A signal lamp on each side of a driverless truck's aluminium post shows people what the truck is about to do, and needs a yellow cover that spreads the light. The post's side is 70 mm wide, but flat only over the middle 46 mm. Two end clips stand 203.6 mm apart on it; each has a pocket at the post's face, 12.8 mm wide, 3 mm high and about 8 mm deep, which must hold the cover. Inside goes a circuit board of 176 x 16 x 1.6 mm, 3 mm off the post, fixed by two 2.9 x 9.5 mm tapping screws 160 mm apart. Passing loads and careless hands will knock it. Production is 400 covers a year, for several years.

The cover must pass and spread light, survive knocks and hold a board. Polycarbonate in a yellow, light-diffusing grade does the first two (a clear one would show the LEDs as bright dots), and 400 a year over several years pays for a small, simple mould. The shape therefore opens in one direction, with 1.5° of draft.

It is a shell 203 mm long, 28 wide and 15 high with 2.5 mm walls, and sits well inside the post's flat. The corners have a radius of 8 mm and the upper edge 6 mm, so that loads glance off.

A tongue at each end, 12 mm wide, 3 thick and 7 long, slips into the clip's pocket. No screw goes through the lens, where a crack could start.

Two bosses, about 6 mm thick and 160 mm apart, come down from the roof to the board and set its height. Their 2.3 mm pilot holes are deep enough for the screws and stop 1.8 mm short of the outer face, so the lamp stays closed to the front.

CAD program (CadQuery, mm):

```python
"""Post lens. A moulded shell with a tongue at each end and two bosses for its LED board."""

import cadquery as cq

PILOT = 2.3  # for 2.9 tapping screws
DRAFT = 1.5
BOARD_T = 1.6
WALL = 3
LED_HOLES = [(-80, 0), (80, 0)]
LIGHT_SIZE = (203, 28, 15)
LIGHT_TONGUE = 7
LIGHT_WALL, LIGHT_BOARD_Z = 2.5, 3


def post_lens_form(inset):
    long, wide, high = LIGHT_SIZE
    profile = cq.Sketch().rect(long - 2 * inset, wide - 2 * inset).vertices().fillet(8 - inset)
    return (
        cq.Workplane("XY")
        .placeSketch(profile)
        .extrude(high - inset, taper=DRAFT)
        .faces(">Z")
        .edges()
        .fillet(6 - inset)
    )


long, _, high = LIGHT_SIZE
tongue = (
    cq.Workplane("XY")
    .rect(long + 2 * LIGHT_TONGUE, 12)
    .extrude(WALL)
    .edges("|Z")
    .fillet(2)
)
lens = tongue.union(post_lens_form(0)).cut(post_lens_form(LIGHT_WALL))

boss_z = LIGHT_BOARD_Z + BOARD_T
for x, y in LED_HOLES:
    boss = cq.Solid.makeCone(2.8, 3, high - LIGHT_WALL - boss_z, pnt=cq.Vector(x, y, boss_z))
    lens = lens.union(cq.Workplane(obj=boss))

pilots = cq.Workplane("XY").pushPoints(LED_HOLES).circle(PILOT / 2).extrude(high - 1.8)
lens = lens.cut(pilots)

result = lens
```
